Annual quantity 150. The gearmotor of a welding positioner drives its spindle through a pair of spur gears, nominally 100 mm apart vertically. It needs a mount that lets the fitter set the backlash. All positions are from the pinion's axis.

In front is a flat vertical steel plate with four M6 threads, 72 mm to each side and 30 mm above and below. The mount lies flat against it.

Behind is the gearbox: a 50 mm pilot, 4 mm high, and four M6 threads 14 mm deep on a 48 mm square. Gearbox and motor weigh about 4 kg.

Two posts leave 180 mm of width. A guard ends 48 mm above the axis and a stop arm begins 50 mm below it.

At peak torque the teeth push 720 N sideways and 260 N apart. The mount is screwed up from behind, between the posts.

Adjustment is needed in one direction only, so a flat plate with vertical slots is enough. It is laser-cut from 8 mm S235, 166 x 90 mm, which still clears guard and stop arm at either end of its travel.

The four slots are 6.6 mm wide and give 2 mm up and down from the nominal 100 mm. Friction must hold the setting. Four M6 screws at 5 kN each give 4 x 5,000 x 0.15 = 3 kN, against a push of about 0.8 kN from the teeth.

The gearbox's pilot needs a true seat, so the 50 mm hole is bored after cutting. The four gearbox screws enter from the front. They are countersunk, because that face lies flat on the carrying plate. Their heads need 3.4 mm of depth, so 8 mm leaves enough metal below them.

The part in build123d (millimetres):

```python
"""Motor plate."""

from build123d import *

CLEAR = {3: 3.4, 4: 4.5, 5: 5.5, 6: 6.6, 8: 9.0, 10: 11.0, 12: 13.5}
SUNK_HEAD = {5: (11.2, 3), 6: (13.44, 4), 8: (17.92, 5)}  # ISO 10642: head, key
MOUNT_W, MOUNT_H, MOUNT_T, MOUNT_SLOTS, MOUNT_SLOT_L = 166, 90, 8, (144, 60), 4
CASE_PILOT = 50
CASE_HOLES = 48


def grid(wide, high, at=(0, 0)):
    return [(at[0] + i * wide / 2, at[1] + j * high / 2) for i, j in ((-1, -1), (1, -1), (1, 1), (-1, 1))]


def countersunk(size):
    CounterSinkHole(CLEAR[size] / 2, SUNK_HEAD[size][0] / 2, counter_sink_angle=90)


with BuildPart() as plate:
    with BuildSketch():
        RectangleRounded(MOUNT_W, MOUNT_H, 6)
        with Locations(*grid(*MOUNT_SLOTS)):  # slots set the backlash
            SlotCenterToCenter(MOUNT_SLOT_L, CLEAR[6], rotation=90, mode=Mode.SUBTRACT)
    extrude(amount=MOUNT_T)
    Hole(CASE_PILOT / 2)
    with Locations(*[(x, y, MOUNT_T) for x, y in grid(CASE_HOLES, CASE_HOLES)]):
        countersunk(6)

result = plate.part
```
